- Closes the cable room in the rear deck of a welding robot's turret, and lets two motor leads out upward.
- Datum: the turret's upright axis at x = y = 0, x to the rear.
- It lies in a milled recess, 3 mm below the deck's top. The recess's edges meet at (111.5, ±128.5), (200.3, ±128.5) and (240.5, ±44.1), with corner radii of 10.5, 30.5 and 60.5 mm.
- M5 threads in the recess: (120, ±120), (120, −20), (192, ±117), (231, ±38).
- Leads of 12 and 7 mm leave at (170, 74) and (154, 99), in slit grommets made for 24 and 18 mm holes. The leads come with their plugs on.
- No load from the arm. Dust, splash and weld spatter from above; IP54.
- 400 a year.

This is a flat lid with holes, so I cut it by laser from S355 sheet. At 400 a year that needs no tool, and a casting would gain nothing.

Sheet of 3 mm fills the recess and ends flush with the deck, so no edge stands up to catch water or a sleeve. The outline follows the recess with 0.5 mm of play all round, which leaves room for a powder coat of about 0.07 mm.

Seven 5.5 mm holes match the M5 threads. The two lead holes are 24 and 18 mm, as the grommets ask. The plate is tumbled after cutting, because a fitter's hands and the leads pass its edges, and then powder coated against rust. Liquid gasket under the rim seals it.

The model, in FreeCAD:

```python
"""Deck cover."""

import math
import FreeCAD as App
import Part
from FreeCAD import Vector

CLEAR = {3: 3.4, 4: 4.5, 5: 5.5, 6: 6.6, 8: 9, 10: 11, 12: 13.5}


def disc(d, a=0, b=0):
    return Part.makeCylinder(d / 2, PLATE_T + 2, Vector(a, b, -1))


def corners(*points):
    """The outline of a polygon whose corners (a, b, radius) are rounded."""
    arcs = []
    for before, (a, b, r), after in zip(points[-1:] + points, points, points[1:] + points[:1]):
        corner = Vector(a, b, 0)
        back, ahead = [(Vector(p[0], p[1], 0) - corner).normalize() for p in (before, after)]
        half = back.getAngle(ahead) / 2
        reach = r / math.tan(half)
        middle = corner + (back + ahead).normalize() * (r / math.sin(half) - r)
        arcs.append((corner + back * reach, middle, corner + ahead * reach))
    edges = []
    for arc, following in zip(arcs, arcs[1:] + arcs[:1]):
        edges.append(Part.Arc(*arc).toShape())
        edges.append(Part.LineSegment(arc[2], following[0]).toShape())
    return Part.Wire(edges)


PLATE_T = 3
DECK_COVER = corners((112, -128, 10), (200, -128, 30), (240, -44, 60), (240, 44, 60), (200, 128, 30), (112, 128, 10))
DECK_SCREWS = [(120, -120), (120, 120), (192, -117), (192, 117), (231, -38), (231, 38), (120, -20)]
DECK_GROMMETS, GROMMET_HOLES = [(170, 74), (154, 99)], (24, 18)       # power and encoder lead of motor 1; the holes pass their plugs

piece = Part.Face(DECK_COVER).extrude(Vector(0, 0, PLATE_T))
windows = [*[disc(CLEAR[5], *s) for s in DECK_SCREWS], *[disc(d, *at) for d, at in zip(GROMMET_HOLES, DECK_GROMMETS)]]

result = piece.cut(windows)
Part.show(result)
```
